A transformer's laminated core and its two steel clamping frames must share one earth connection. The clamp screws can't provide it, as they are insulated from the rear frame. 2,000 a year.

Datum: top of the core's upper yoke, at one clamp screw.
- Yoke: 90 mm front to back, 25 mm high. Its side edge is 12.5 mm from the screw's centreline.
- Screw: in a 6.5 mm insulating tube, 12.5 mm below the top, running front to back. It presses each frame on the core with 2,500 N.
- Anything between core and frame at this one screw tilts the frame, so keep it under 0.2 mm.
- A terminal board lies 3.5 mm above the yoke. The tip of one of its screws comes down to 0.8 mm above the yoke, 32 mm from the front face and 2 mm from the clamp screw's centreline, towards the core's side.
- All the yoke's sheets between the end packets must be bonded too.
- Fault: an 8 A fuse clears it and lets through no more than 1,000 A²s.
- Damp cabinet air.

The two clamped joints are there already: a foil saddle over the yoke, with a leg under each frame, uses the screw's own 2,500 N. The back of the saddle lies on the sheet edges and can be soldered to them. The solder must be thin and leave no lumps, as the tip of the board's screw is only 0.8 − 0.1 = 0.7 mm above the foil.

Soft copper, 0.1 mm thick, hardly tilts the frame and folds flat over the edges. I laser-cut it, fold it twice and tin it, for the solder and against damp.

It is 18 mm wide, which keeps it 3.5 mm inside the core's side. The weakest section is beside the 7 mm screw hole: (18 − 7) x 0.1 = 1.1 mm². With 115 A√s per mm² for soldered copper, that stands (115 x 1.1)² = 16,000 A²s, sixteen times what the fuse lets through.

The legs are 22 mm long. They reach 6 mm past the hole, so the foil is clamped all round the screw, and they end 3 mm above the yoke's lower edge.

The part in FreeCAD (millimetres):

```python
"""Earth strap. A foil saddle on the upper yoke, whose top is z = 0. One screw clamps each leg between core and frame."""

import FreeCAD as App
import Part
from FreeCAD import Vector

CORE_W = 150
LEG = CORE_W / 6  # outer legs, yokes and the width of a window
STACK = 90
FACE = STACK / 2
BOLT_HOLE = 7  # in core and frames
STRAP_W, STRAP_T, STRAP_R, STRAP_LEG = 18, 0.1, 0.1, 22  # earth strap over the upper yoke


def block(half, top, radius):
    """A block over the full strap width, with its two upper edges along x rounded."""
    box = Part.makeBox(STRAP_W, 2 * half, STRAP_LEG + top, Vector(-STRAP_W / 2, -half, -STRAP_LEG))
    edges = [e for e in box.Edges if abs(e.CenterOfMass.z - top) < 1e-5 and abs(e.CenterOfMass.x) < 1e-5]
    return box.makeFillet(radius, edges)


# the legs lie on iron that is scraped bare; they are drawn half into core and frame
mid = STRAP_T / 2
strap = block(FACE + mid, STRAP_T, STRAP_R + STRAP_T).cut(block(FACE - mid, 0, STRAP_R))
strap = strap.cut(Part.makeCylinder(BOLT_HOLE / 2, 2 * STACK, Vector(0, -STACK, -LEG / 2), Vector(0, 1, 0)))

result = strap.removeSplitter()
Part.show(result)
```
